A foam gripper's 400 × 280 mm vacuum housing needs a bottom plate that meters the air from each suction cell: an uncovered cell may leak 3 NL/min at −40 kPa. Measured from the centre and seen from above, the 240 cells stand in 13 rows, 18 and 19 by turns, at 20 mm pitch both ways; the housing has M4 threads evenly round a 387 × 267 mm rectangle, 8 per long and 6 per short side, and in posts at (−140, 72.5), (−80, 72.5), (0, 72.5), (130, 52.5), (120, −7.5), (0, 7.5), (−80, 7.5), (−140, 7.5), (−140, −72.5), (−80, −72.5), (0, −87.5) and (120, −72.5), plus 4 mm dowels standing 3 mm proud at (−193.5, 0) and (193.5, −10). Foam is stuck to the flat underside, −75 kPa acts over 370 × 250 mm above, and 100 plates are made yearly.

Leakage decides the hole. At 0.6 mm an open cell passes about 2.7 NL/min at −40 kPa; 0.8 mm has 1.78 times the area and would pass 4.8.

The air can press with 370 × 250 × 0.075 = 6.9 kN, which the posts share with the rim, so 4 mm of 6061-T6 is enough. Drilling 0.6 mm through all of that would be nearly seven diameters deep, 240 times. A 3 mm counterbore from the foam side leaves about 1 mm.

The blank is laser-cut, then drilled and countersunk from below and anodised. The 9.2 mm countersinks take M4 heads just under the surface, so the foam lies flat. The dowel holes are 4.15 mm, for an easy fit. They go right through, and the pins, 3 mm proud, end inside the plate. Because the dowels are out of line, the plate goes on one way only.

The part in build123d (millimetres):

```python
"""Restrictor plate."""

import math
from build123d import *

M4_CLEAR = 4.5
EDGE = 0.4  # broken edges and lead-ins
CORNER_R = 1  # upright corners are broken too, so that they don't cut
LENGTH, WIDTH = 400, 280
PLATE_T = 4
CELL_PITCH = 20
CELL_ROWS = 13
CELLS_IN_ROW = (18, 19)
ROWS = [[((i - (count - 1) / 2) * CELL_PITCH, (row - (CELL_ROWS - 1) / 2) * CELL_PITCH) for i in range(count)]
        for row in range(CELL_ROWS) for count in [CELLS_IN_ROW[row % 2]]]
CELLS = [cell for row in ROWS for cell in row]
RESTRICTOR_D = 0.6  # an uncovered cell leaks 2.7 NL/min at -40 kPa
RELIEF_D, RELIEF_DEPTH = 3, 2.3  # counterbore that keeps the restrictor short
DRILL_POINT = 118
POSTS = [(-140, 72.5), (-80, 72.5), (0, 72.5), (130, 52.5),
         (120, -7.5), (0, 7.5), (-80, 7.5), (-140, 7.5),
         (-140, -72.5), (-80, -72.5), (0, -87.5), (120, -72.5)]
SCREW_INSET, SCREWS_ALONG, SCREWS_ACROSS = 6.5, 8, 6
SCREW_X, SCREW_Y = LENGTH / 2 - SCREW_INSET, WIDTH / 2 - SCREW_INSET
ALONG = [SCREW_X * (2 * i / (SCREWS_ALONG - 1) - 1) for i in range(SCREWS_ALONG)]
ACROSS = [SCREW_Y * (2 * i / (SCREWS_ACROSS - 1) - 1) for i in range(1, SCREWS_ACROSS - 1)]
RIM_SCREWS = ([(x, -SCREW_Y) for x in ALONG] + [(SCREW_X, y) for y in ACROSS]
              + [(-x, SCREW_Y) for x in ALONG] + [(-SCREW_X, -y) for y in ACROSS])
PLATE_SCREWS = POSTS + RIM_SCREWS
COUNTERSINK_D = 9.2
DOWEL_PLAY = 0.15
PLATE_DOWEL_D = 4
PLATE_DOWELS = [(-SCREW_X, 0), (SCREW_X, -10)]  # out of line, so that the plate fits one way only
DOWN = (Align.CENTER, Align.CENTER, Align.MAX)


def from_below(points, z=0):
    """Places on a face that looks down."""
    return [Location((x, y, z), (180, 0, 0)) for x, y in points]


def from_above(points, z):
    return [Location((x, y, z)) for x, y in points]


def point_length(d):
    return d / 2 / math.tan(math.radians(DRILL_POINT / 2))


def sink(d, depth):
    """A flat-bottomed hole at the current places."""
    Cylinder(d / 2, depth, align=DOWN, mode=Mode.SUBTRACT)


def drilled(d, depth):
    """A hole that ends in the drill's point."""
    sink(d, depth)
    with Locations((0, 0, -depth)):
        Cone(0, d / 2, point_length(d), align=DOWN, mode=Mode.SUBTRACT)


def lead_in(d, size=EDGE):
    Cone(d / 2, d / 2 + size, size, align=DOWN, mode=Mode.SUBTRACT)


def rounded(width, length, radius, at=(0, 0), grow=0):
    """A rectangle with round corners, larger by grow on every side."""
    with BuildSketch() as outline:
        with Locations(at):
            RectangleRounded(width + 2 * grow, length + 2 * grow, radius + grow)
    return outline.sketch


def body_outline():
    return rounded(LENGTH, WIDTH, CORNER_R)


with BuildPart() as plate:
    extrude(body_outline(), PLATE_T)
    chamfer(plate.edges().filter_by(Plane.XY), EDGE)
    with Locations(from_below(CELLS)):
        drilled(RELIEF_D, RELIEF_DEPTH)
        sink(RESTRICTOR_D, PLATE_T)
    with Locations(from_below(PLATE_SCREWS)):
        CounterSinkHole(M4_CLEAR / 2, COUNTERSINK_D / 2, PLATE_T, counter_sink_angle=90)
    with Locations(from_above(PLATE_DOWELS, PLATE_T)):
        sink(PLATE_DOWEL_D + DOWEL_PLAY, PLATE_T)
        lead_in(PLATE_DOWEL_D + DOWEL_PLAY)

result = plate.part
```
